- Holds a vehicle's 3 mm plastic side panel at a fixed distance from its steel frame.
- Datum: the outer face of a box tube, at least 25 mm wide, to which the piece is welded.
- The panel's flat inner face is parallel to that tube, 76 mm away.
- An M6 × 16 screw comes from outside, through a 2 mm washer and the panel.
- Allow for 200 N on the panel at one fixing, in any direction, from people leaning on it or pulling.
- A drive wheel turns just outside the panel, so the panel must not sag outward.
- Six a year.

A plain round post does this job, faced to 76 mm so that its end sets the panel's place.

The worst load is sideways at the panel: 200 N × 76 mm = 15.2 N·m at the weld. A 12 mm bar has a section modulus of 170 mm³, so mild steel S235 sees 90 MPa. An 8 mm bar would see about 300 MPa and bend.

The outer end is tapped M6, 14 mm deep, in an 18 mm drilled hole. After the washer and the panel, 11 mm of screw is left to engage, so it can't bottom. The 12 mm diameter leaves 3 mm of wall round the thread. Both ends have a 0.5 mm chamfer.

CAD program (CadQuery, mm):

```python
"""Shell standoff."""

import cadquery as cq

WALL = 3
WELL_X = 334
TUBE = 25
FRAME_X = 242.5
FRAME_OUT = FRAME_X + TUBE / 2
STANDOFF_D = 12


def blind_thread(top, d, deep, core, drilled):
    return (
        cq.Workplane("XZ")
        .polyline([
            (0, top - drilled - 0.3 * core),
            (core / 2, top - drilled),
            (core / 2, top - deep),
            (d / 2, top - deep),
            (d / 2, top),
            (0, top),
        ])
        .close()
        .revolve(360, (0, 0), (0, 1))
    )


STANDOFF_L = WELL_X - WALL - FRAME_OUT

result = (
    cq.Workplane("XY")
    .circle(STANDOFF_D / 2)
    .extrude(STANDOFF_L)
    .faces("<Z or >Z")
    .edges()
    .chamfer(0.5)
    .cut(blind_thread(STANDOFF_L, 6, 14, 5, 18))
)
```
